- The palm and thumb of a toy robot's left hand. It closes the hand's back half and completes the wrist.
- Datum: wrist axis at the forearm's end, on the seam between the halves. The thumb is at the front.
- Wrist: the forearm has an 8.3 hole through a wall from 0.1 to 1.9 up. An O-ring 8 x 1.5 on top of it must be squeezed to 1.2. Ribs inside stand 7.2 from the axis.
- Back half: a rebate 0.95 wide and 1.1 deep along the seam, and a 5.4 screw post, 5.6 down, that ends 1 on the palm's side. A 2.6 mm screw with a 4.9 head comes from the palm.
- The closed fingertips sweep past about 33 down, at 9 or more from the seam.
- A child may pull the thumb's tip with 20 N.
- Needed: 100,000 a year.

Palm and thumb are one ABS moulding, so the thumb has no joint that could be pulled apart.

At the wrist it carries half of an 8 mm neck and half of a 13 mm flange, 3.1 up. The ring is 11 across, and about 11.5 once squeezed, so the flange covers it and still passes the ribs at 7.2.

The thumb hangs from the front edge and ends 31 down, which leaves about 2 mm to the closed fingertips. It is about 8 by 8 in section. Pulled at the tip, it bends with only about 5 MPa. A lump that thick would sink as it cools, so a round hole of 4.2 and two small pockets core it from the front. They lie across the mould's opening, and one slide forms them all.

The shell is 1.8 thick. A lip, 0.85 wide and 1.0 high, enters the back half's rebate and lines up the seam. One screw closes the hand, sunk in a 5.6 well whose mouth takes the post by 1 mm.

The model, in CadQuery:

```python
"""Palm left."""

from math import cos, radians, tan
import cadquery as cq

WALL = 1.8
DRAFT = 1.0
CLEAR_D = 2.9
POST_D = 5.4
WELL_D = 5.6
WELL_WALL = 1.3
WELL_FLOOR, SPIGOT = 1.8, 1.0  # the floor under a screw's head, and how deep the post enters below it
LEAD_IN = 0.3
LIP_W, LIP_H = 0.85, 1.0  # the lip along a seam, which enters a rebate in the other half

# outlines (x, z), which run past the drafted faces at the top and bottom
HAND = [(5, 1), (-12.1, 1), (-11, -10), (-2, -14.5), (5, -14.5)]
HAND_Y, HAND_Z = (-15, 15), (-13.5, 0)
THUMB = [(2, -7), (-10, -8), (-16, -18), (-15, -25), (-9, -33), (2, -33)]
THUMB_Y, THUMB_Z = (-14.4, -6.5), (-31, 0)
RING_BORE = 8
RING_GAP = 1.2
SCREW_Z, SEAT = -5.6, 1
WRIST_FLANGE = (WALL + 0.1 + RING_GAP, 2.2, 13)  # from, thickness, diameter


def block(y, z, inset=0.0):
    """A box on the parting that narrows toward -X."""
    gap = 2 * inset / cos(radians(DRAFT))
    return (
        cq.Workplane("ZY")
        .center(sum(z) / 2, sum(y) / 2)
        .rect(z[1] - z[0] - gap, y[1] - y[0] - gap)
        .extrude(20, taper=DRAFT)
    )


def facets(outline, y, z, radius, inset=0.0):
    """A faceted body with rounded edges, from its parting toward -X; inset moves all faces in."""
    profile = cq.Workplane("XZ").polyline(outline).close()
    if inset:
        profile = profile.offset2D(-inset, "intersection")
    body = block(y, z, inset).intersect(profile.extrude(30, both=True))
    return body.edges("not >X").fillet(radius)


def hand_body():
    start, thick, d = WRIST_FLANGE
    r = RING_BORE / 2
    neck = (
        cq.Workplane("XY", origin=(0, 0, -1))
        .moveTo(0, r)
        .threePointArc((-r, 0), (0, -r))
        .close()
        .extrude(start + 2)
    )
    flange = (
        cq.Workplane("XY", origin=(0, 0, start - 1))
        .circle(d / 2)
        .extrude(thick + 2)
        .intersect(block((-20, 20), (start, start + thick)))
    )
    return (
        facets(HAND, HAND_Y, HAND_Z, 2.2)
        .union(neck)
        .union(flange)
        .union(facets(THUMB, THUMB_Y, THUMB_Z, 1))
    )


def well():
    """The boss round a sunk screw head, with the socket in which the other half's post ends at the level seat."""
    bore, outer, tip = POST_D / 2 + 0.1, WELL_D / 2 + WELL_WALL + 0.0, SEAT - SPIGOT
    profile = [
        (0, SEAT),
        (bore, SEAT),
        (bore, tip + LEAD_IN),
        (bore + LEAD_IN, tip),
        (outer - LEAD_IN, tip),
        (outer, tip + LEAD_IN),
        (outer + (60 - SEAT) * tan(radians(0.5)), 60),
        (0, 60),
    ]
    return (
        cq.Workplane("XZ", origin=(0, 0, SCREW_Z))
        .polyline([(-h, r) for r, h in profile])
        .close()
        .revolve(360, (0, 0), (1, 0))
    )


def screw_hole():
    """The hole through which the screw is driven."""
    floor = SEAT + WELL_FLOOR
    length = 70 - floor
    head = cq.Solid.makeCone(
        WELL_D / 2,
        WELL_D / 2 + length * tan(radians(0.5)),
        length,
        pnt=cq.Vector(-floor, 0, SCREW_Z),
        dir=cq.Vector(-1, 0, 0),
    )
    return (
        cq.Workplane("ZY", origin=(-(SEAT - 0.5), 0, SCREW_Z))
        .circle(CLEAR_D / 2)
        .extrude(WELL_FLOOR + 1)
        .union(cq.Workplane(obj=head))
    )


def thumb_pockets():
    """The round hole and the two pockets in the thumb's front, which a slide forms."""
    outlines = [[(-10.2, -12.6), (-12.6, -16), (-8.8, -15.6)], [(-13.3, -24), (-10.6, -27.8), (-10.2, -24)]]
    mouth = 15.5
    length = mouth - 8.2
    hole = cq.Solid.makeCone(
        4.2 / 2,
        4.2 / 2 + length * tan(radians(DRAFT)),
        length,
        pnt=cq.Vector(-11.6, -8.2, -19.8),
        dir=cq.Vector(0, -1, 0),
    )
    pockets = [cq.Workplane(obj=hole)]
    for outline in outlines:
        depth = mouth - 9.5
        pockets.append(
            cq.Workplane("ZX", origin=(0, -mouth, 0))
            .polyline([(z, x) for x, z in outline])
            .close()
            .offset2D(depth * tan(radians(DRAFT)), "intersection")
            .extrude(depth, taper=DRAFT)
        )
    return pockets


def thumb_hollow():
    return (
        cq.Workplane("XZ")
        .polyline([(3, -13.5), (-4.5, -13.9), (-7.8, -19), (-7.8, -24), (-8.8, -33), (3, -33)])
        .close()
        .extrude(20)
    )


def seam_lip(room):
    """The lip along the inner edge of the rim."""
    grow = 2 * (LIP_W - WALL / cos(radians(DRAFT)))
    inside = cq.Solid.extrudeLinear(room.faces(">X").val(), cq.Vector(LIP_H, 0, 0))
    return (
        cq.Workplane("YZ", origin=(0, 0, sum(HAND_Z) / 2))
        .rect(HAND_Y[1] - HAND_Y[0] + grow, HAND_Z[1] - HAND_Z[0] + grow)
        .extrude(LIP_H)
        .edges("|X")
        .fillet(WALL / 2 + LIP_W)
        .cut(cq.Workplane(obj=inside))
    )


def palm():
    """The palm with the thumb."""
    room = facets(HAND, HAND_Y, HAND_Z, WALL / 2, WALL)
    hand = hand_body().cut(room.cut(well())).cut(screw_hole()).cut(thumb_hollow())
    for pocket in thumb_pockets():
        hand = hand.cut(pocket)
    return hand.union(seam_lip(room))


result = palm()
```
